This gear turns the axle of a toy robot's driven wheel. Heights are in mm along the axle, from the thrust face of the inner bearing.
- Axle: steel, 2.0 across, knurled below a collar 3.2 across that lies from 3.1 to 3.7. The gear is pushed on from below, up to the collar, and must turn with the axle.
- Gear case: a cover face at 3.8; side wall 7.3 from the axle; under the driving pinion, and on its centre, a post 3.0 across with its top at 1.6.
- Driving pinion: nylon, 9 teeth, module 0.3, 20°, shift +0.3, teeth from 1.7 to 4.1, at 8.1 distance. The reduction is 5:1.
- End float: about 0.1 at each side.
- Duty: 150 rpm both ways; 8.5 mN m when the wheel is held.
- The grip on the axle must last in changing humidity.
- 400,000 a year.

A loose gear would end the drive, so the grip on the axle comes first. Acetal hardly swells in damp air, and it wears well against the nylon pinion. The bore is 1.97 mm on the 2.0 mm axle, and the axle's knurl bites into it.

A 1.8 mm wheel alone gives a short grip. I add a 4 mm hub towards the inner bearing, which makes the bore 3.0 mm long up to the collar, including a lead-in of about 0.2 mm. The hub's end stands 0.1 mm from the thrust face. The collar sinks 0.45 mm into a 3.3 mm seat in the wheel, which sets the gear's place on the axle.

The 5:1 ratio gives 45 teeth. With a shift of -0.3 the tip radius is 6.96 mm, inside the 7.3 mm wall. A held wheel puts 8.5 / 6.75 = 1.3 N on the teeth. All of it is moulded in one shot.

The model, in build123d:

```python
"""Output gear. z = 0 is the wheel's inner face, 1.75 above the thrust face; the constants that end in _Z count from 2.0 below the thrust face."""

from math import acos, cos, pi, radians, sin, tan
from build123d import *

DRAFT = 0.6
KNURL_PRESS = 0.03
PLAY = 0.12
LEAD_IN = 0.3
MODULE = 0.3
OUTPUT_TEETH = 45
PRESSURE_ANGLE, SHIFT, THINNING = 20, 0.3, 0.02  # contact ratio 1.25 with all play taken up
GEAR_W = 1.8
OUTPUT_Z = 3.75
OUTPUT_HUB_D, OUTPUT_HUB_Z = 4, 2.1
FLOAT = 0.1  # at each end of a gear
AXLE_D = 2
FRAME_Z = 5.8
AXLE_COLLAR_D, AXLE_COLLAR_T = 3.2, 0.6
AXLE_COLLAR_Z = FRAME_Z - FLOAT - AXLE_COLLAR_T
Z = Vector(0, 0, 1)


def slope(angle):
    return tan(radians(angle))


def pin(start, way, d, length, draft=DRAFT):
    """A round boss or hole, d across at start, that widens by its draft along way."""
    base = Plane(start, z_dir=way)
    return Solid.make_cone(d / 2, d / 2 + length * slope(draft), length, base) if draft else Solid.make_cylinder(d / 2, length, base)


def teeth(count, shift, thinning=THINNING):
    """An involute spur gear's outline, with a tooth on +x."""
    alpha, pitch = radians(PRESSURE_ANGLE), MODULE * count / 2
    base, tip, root = pitch * cos(alpha), pitch + MODULE * (1 + shift), pitch - MODULE * (1.25 - shift)
    involute = lambda angle: tan(angle) - angle
    half = lambda r: (MODULE * (pi / 2 + 2 * shift * tan(alpha)) - thinning) / (2 * pitch) + involute(alpha) - involute(acos(min(base / r, 1)))
    at = lambda r, angle: Vector(r * cos(angle), r * sin(angle))
    start = max(base, root)
    radii = [start + (tip - start) * k / 3 for k in range(4)]
    edges = []
    for k in range(count):
        middle, following = 2 * pi * k / count, 2 * pi * (k + 1) / count
        for way in (-1, 1):
            edges.append(Edge.make_spline([at(r, middle + way * half(r)) for r in radii]))
            if start > root:
                edges.append(Edge.make_line(at(root, middle + way * half(start)), at(start, middle + way * half(start))))
        edges.append(Edge.make_three_point_arc(at(tip, middle - half(tip)), at(tip, middle), at(tip, middle + half(tip))))
        edges.append(Edge.make_three_point_arc(at(root, middle + half(start)), at(root, (middle + following) / 2), at(root, following - half(start))))
    return Face(Wire(edges))


with BuildPart() as gear:
    with BuildSketch():
        add(teeth(OUTPUT_TEETH, -SHIFT))
    extrude(amount=GEAR_W)
    with BuildSketch(Plane.XY.offset(OUTPUT_HUB_Z - OUTPUT_Z)):
        Circle(OUTPUT_HUB_D / 2)
    extrude(amount=AXLE_COLLAR_Z - OUTPUT_HUB_Z)
    Hole((AXLE_D - KNURL_PRESS) / 2)
    seat = (0, 0, AXLE_COLLAR_Z - OUTPUT_Z)  # for the axle's collar
    add([pin(seat, Z, AXLE_COLLAR_D + PLAY, GEAR_W, 0), pin(seat, -Z, AXLE_D + LEAD_IN, LEAD_IN, -45)], mode=Mode.SUBTRACT)

result = gear.part
```
